Please design the drive wheel for a robot that finds its position by counting motor steps. It must run true and must not slip on its shaft. Two are needed a year, for use indoors.

Distances are from the outer face of the robot's side, along the axle.
- Shaft: 4.98 mm in diameter, ending at 9.8 mm with a 0.5 mm chamfer. A flat, 2 mm from the axis, runs from 1.8 mm to the end.
- Four screw heads on a 31 mm square around the shaft stand 1.65 mm proud of the side.
- Tyre: a slice of rubber tube, 54 mm outside, 50 mm bore, 7.5 mm wide, glued on without stretch.
- Nothing may reach beyond 13 mm.

The motor gives at most 0.14 N m. A hand leaning on the robot puts 50 N on each wheel. The wheel must come off with a straight hex key while the robot stands complete.

What sets the wheel's place is its bore: blind, 7 mm deep, with its floor against the shaft's end. The back face then stands 2.8 mm from the robot's side and 1.15 mm clear of the screw heads, with nothing to measure at assembly. A 2 mm vent lets the air out.

The bore is 5 mm wide for 6.7 mm of its depth, which takes a bottoming reamer. Reamed only 6.5 mm deep, it would stop the shaft's end 0.09 mm short of that floor: the shaft's chamfer, still 4.98 mm across there, would meet the edge of the 4.8 mm hole beyond. At 6.7 mm the chamfer is down to 4.58 mm, and clears.

An M3 set screw bites the flat with the edge of its tip. Tightened to 400 N, it holds by friction alone 0.15 x 400 N x (2 + 2.5) mm = 270 N mm, against the motor's 140. The screw's hole leans outward by 15 degrees, so its axis is more than 10 mm from the back face where it crosses the rim. The rim ends at 8.3, and the key passes.

The rim is 49.9 mm, which leaves 0.05 mm for glue all round. An outer lip of 52 mm, 0.8 mm wide, stops the tyre and stays 1 mm below its tread. A dish leaves a 2 mm web and a 12 mm hub.

I turn it from 6061 bar, with back, rim and bore in one chucking so that they run true together. The dish is milled afterwards.

The model, in OpenSCAD:

```openscad
// Wheel. Its back face lies on z = 0, 2.8 mm out from the robot's side, and z points outward.

$fn = 192;
eps = 0.01;

WIDTH = 68;
SIDE_WEB = 1.5;  // left under the motor's flange
M3 = 3;
LEAD_IN = 0.3;
TYRE_W = 7.5;
TYRE_BORE = 50;
GLUE_LINE = 0.05;
RIM_D = TYRE_BORE - 2 * GLUE_LINE;
DISH_D = 47;
LIP_D = 52;  // the tyre stops on it
LIP_W = 0.8;
WEB_T = 2;
HUB_D = 12;
BORE = 5;  // H7, for the NEMA 17 shaft
// the bore is blind, and its floor seats on the shaft's end: the ream ends beside the shaft's chamfer
BORE_DRILL = 4.8;
REAM_SHORT = 0.3;
VENT_D = 2;
SET_Z = 4.6;
SET_TIP = 2.3;
SET_TILT = 15;
WHEEL_GAP = 2.8;  // 1.15 over the motor screws' heads
WHEEL_W = TYRE_W + LIP_W;
WHEEL_X = WIDTH / 2 + WHEEL_GAP;
SHAFT_OUT = 11.3;
SHAFT_FLAT = 2;
MOTOR_X = WIDTH / 2 - SIDE_WEB;
BORE_L = MOTOR_X + SHAFT_OUT - WHEEL_X;

module blank() {
    rotate_extrude()
        polygon([
            [BORE / 2 + LEAD_IN, 0],
            [RIM_D / 2 - LEAD_IN, 0],
            [RIM_D / 2, LEAD_IN],
            [RIM_D / 2, TYRE_W],
            [LIP_D / 2, TYRE_W],
            [LIP_D / 2, WHEEL_W],
            [DISH_D / 2, WHEEL_W],
            [DISH_D / 2, WEB_T],
            [HUB_D / 2, WEB_T],
            [HUB_D / 2, WHEEL_W],
            [0, WHEEL_W],
            [0, BORE_L - REAM_SHORT],
            [BORE / 2, BORE_L - REAM_SHORT],
            [BORE / 2, LEAD_IN]
        ]);
}

module set_screw_hole() {
    translate([0, SHAFT_FLAT + SET_TIP / 2 * sin(SET_TILT), SET_Z])
        rotate([SET_TILT - 90, 0, 0])
            translate([0, 0, -SHAFT_FLAT])
                cylinder(d = M3, h = HUB_D);
}

module wheel() {
    difference() {
        blank();
        translate([0, 0, -eps])
            cylinder(d = BORE_DRILL, h = BORE_L + eps);
        translate([0, 0, -eps])
            cylinder(d = VENT_D, h = WHEEL_W + 2 * eps);
        set_screw_hole();  // the set screw's thread
    }
}

wheel();
```
